We need a fixed support for the upper bearing of a pendulum rig's arm shaft, 1,000 a year.

Datum: the top of a steel plate, at the middle of the 37 mm gearbox below it. The gearbox's boss, 11.97 mm across, stands 4 mm above the plate. It is centred 7 mm from the datum at 210 degrees, and the arm's shaft turns on that same axis. The shaft has an 11.5 mm sleeve from 5.5 to 23.5 mm up. The bearing is 8 × 14 × 4 mm, its top face at 35 mm.

A disc lies on top at 35 mm and takes three M3 screws on a 31 mm circle at 40, 160 and 320 degrees. Under it, the heads of three standoff screws, 7 mm across and 4 mm high, hang 17.5 mm from the shaft's axis at 60, 180 and 300 degrees. Three M3 screws into the gearbox, on the 31 mm circle at 0, 120 and 240 degrees, can hold your part down. The disc has 5.8 mm openings for their heads, which are 5.5 mm across and 3 mm high.

The bearing pushes sideways with up to 190 N. A sensor's lead hangs from the disc beside your part, and is wound round it for shipping. It must not reach the turning shaft.

What matters here is that the bearing lines up with the motor's shaft. The 12 mm pilot that fits the gearbox's boss and the 13.99 mm bearing seat are therefore cut in line in one set-up, after the outside has been turned from 6061 bar. The part is anodised black.

The side push acts 33 mm up: 190 × 0.033 = 6.3 N m at the foot. Three M3 screws at 0.5 N m clamp with about 2.5 kN. On a full 37 mm round foot that would keep the joint closed to 2,500 × 37 / 8, about 11.5 N m. The off-centre bore brings this down to about 10 N m, still above the 6.3. The full gearbox diameter is used for that reason.

The pilot bore runs up to the seat and clears the turning sleeve by 0.25 mm. The seat is as deep as the bearing, so the disc on top keeps the bearing in. Two 9 mm pockets, 5 mm deep, take the hanging screw heads at 60 and 300 degrees; the third hangs clear of the column. The disc's threads are 6.5 mm deep.

The model, in build123d:

```python
"""Bearing column. Centres on the gearbox's boss, carries the arm's bearing and shuts the drive shaft off from the lead."""

from math import cos, radians, sin, tan
from build123d import *

UP = (Align.CENTER, Align.CENTER, Align.MIN)
M3 = 3
M3_PITCH = 0.5


def polar(radius, angle, centre=(0, 0)):
    return centre[0] + radius * cos(radians(angle)), centre[1] + radius * sin(radians(angle))


GEARBOX_D = 37
BOLT_CIRCLE = 31
OUTPUT_OFFSET, OUTPUT_ANGLE = 7, 210
OUTPUT = polar(OUTPUT_OFFSET, OUTPUT_ANGLE)
COLUMN_D, COLUMN_L = GEARBOX_D, 35
PILOT_D, SEAT_FIT = 12, 13.99  # H7 on the gearbox's boss, and N7 for the bearing, bored in line
ARM_BEARING = (8, 14, 4)  # MR148ZZ: bore, outside, width
COLUMN_ANGLES, COLUMN_HOLE_D = (0, 120, 240), 3.2  # the motor's screws, on the gearbox's bolt circle
DISC_SCREW_ANGLES, DISC_THREAD_L, DISC_DRILL_L = (40, 160, 320), 6.5, 8  # M3, on the same circle
RELIEF_D, RELIEF_DEPTH = 9, 5  # room for the heads of the standoffs' screws
STANDOFF_CIRCLE = 35
STANDOFF_ANGLES = (60, 180, 300)
EDGE = 0.3  # chamfer on turned edges


def section(points):
    """A half section (radius, z) to revolve about z."""
    with BuildSketch(Plane.XZ) as half:
        Polygon(*points, align=None)
    return half.sketch


def revolved(points):
    """The solid of a half section, to be cut where it is placed."""
    return Solid.revolve(section(points).face(), 360, Axis.Z)


COLUMN_PLACES = [polar(BOLT_CIRCLE / 2, a) for a in COLUMN_ANGLES]
DISC_SCREW_PLACES = [polar(BOLT_CIRCLE / 2, a) for a in DISC_SCREW_ANGLES]
RELIEF_PLACES = [polar(STANDOFF_CIRCLE / 2, a, OUTPUT) for a in STANDOFF_ANGLES[::2]]  # the third head stands clear of the column

seat, pilot, floor = SEAT_FIT / 2, PILOT_D / 2, COLUMN_L - ARM_BEARING[2]
core = (M3 - M3_PITCH) / 2
with BuildPart() as column:
    Cylinder(COLUMN_D / 2, COLUMN_L, align=UP)
    chamfer(column.edges().filter_by(GeomType.CIRCLE), EDGE)
    with Locations(OUTPUT):
        add(revolved([(0, 0), (pilot + EDGE, 0), (pilot, EDGE), (pilot, floor), (seat, floor), (seat, COLUMN_L - EDGE), (seat + EDGE, COLUMN_L), (0, COLUMN_L)]), mode=Mode.SUBTRACT)
    with Locations((0, 0, COLUMN_L)):
        with Locations(*COLUMN_PLACES):
            Hole(COLUMN_HOLE_D / 2)
        with Locations(*DISC_SCREW_PLACES):
            add(revolved([(0, 0), (M3 / 2, 0), (M3 / 2, -DISC_THREAD_L), (core, -DISC_THREAD_L), (core, -DISC_DRILL_L), (0, -DISC_DRILL_L - core / tan(radians(59)))]), mode=Mode.SUBTRACT)
        with Locations(*RELIEF_PLACES):
            Hole(RELIEF_D / 2, RELIEF_DEPTH)

result = column.part
```
